A torsion spring closes a robot's thumb. Part of it lies in a groove in the thumb's hub, on a core of 13.2 mm; the rest stands 3.4 mm out of the hub's end with nothing inside it. Support those coils. With the thumb shut, the spring is 14.3 mm across inside and has four coils; opening the thumb winds it 55° tighter. Its fixed leg pushes sideways with about 26 N. The part sits on the end of a fixed 5 mm axle, tapped M3, which stands 0.1 proud of the hub and its ball bearing. That bearing's inner ring is 6.5 across outside and must stay on the axle; the hub around it turns and must not be touched. An M3 × 5 button screw, head 5.7 × 1.65, is available. Yearly need: two.

I make it a small cup, turned from 303 stainless, which needs no coating where the coils rub.

Outside it is 13.2 across, the same as the hub's core, so the coils meet no step. Wound 55° tighter, the spring shrinks from 14.3 to about 13.7 inside. It stays free to turn but cannot tilt far under the leg's 26 N. A length of 3.5 covers all the coils that stand out.

A boss 6.4 across and 0.2 high sits on the axle's end. It overlaps the bearing's inner ring and so keeps it on, with the 0.1 that the axle stands proud as end float. The rest of the face stays 0.3 away from the turning hub.

The screw clamps a 1 mm web. Its head lies in a 6.2 bore, 2.5 deep, and so stays below the rim.

The part in build123d (millimetres):

```python
"""Spring mandrel."""

from build123d import *

LEFT = (-1, 0, 0)
BASE = (Align.CENTER, Align.CENTER, Align.MIN)
PIVOT_CLEAR = 3.2
GRIP_GROOVE = (6.6, 8.9)
MANDREL_L, MANDREL_WEB, MANDREL_BOSS, MANDREL_CUP = 3.5, 1, (6.4, 0.2), 6.2


def holes(points, way, d, depth, lead_in=0):
    with Locations(*[Plane(p, z_dir=way) for p in points]):
        Cylinder(d / 2, depth, align=BASE, mode=Mode.SUBTRACT)
        if lead_in:
            Cone(d / 2 + lead_in, d / 2 - 0.1, lead_in + 0.1, align=BASE, mode=Mode.SUBTRACT)


def turned(profile, axis):
    """Revolves (radius, place) points about X, Y or Z."""
    points = [{"X": (s, r), "Y": (r, s), "Z": (r, s)}[axis] for r, s in profile]
    with BuildSketch(Plane.XZ if axis == "Z" else Plane.XY) as section:
        with BuildLine():
            Polyline(points, close=True)
        make_face()
    revolve(section.sketch, getattr(Axis, axis))


MANDREL_PROFILE = [
    (0, 0), (MANDREL_BOSS[0] / 2, 0), (MANDREL_BOSS[0] / 2 + MANDREL_BOSS[1], -MANDREL_BOSS[1]), (GRIP_GROOVE[0], -MANDREL_BOSS[1]), (GRIP_GROOVE[0], -MANDREL_L), (0, -MANDREL_L),
]

# Carries the coils that stand out of the hub, and takes the side force of the fixed leg; its boss keeps the bearing's inner ring on the axle
with BuildPart() as mandrel:
    turned(MANDREL_PROFILE, "X")
    holes([(0, 0, 0)], LEFT, PIVOT_CLEAR, MANDREL_L)
    holes([(-MANDREL_WEB, 0, 0)], LEFT, MANDREL_CUP, MANDREL_L)

result = mandrel.part
```
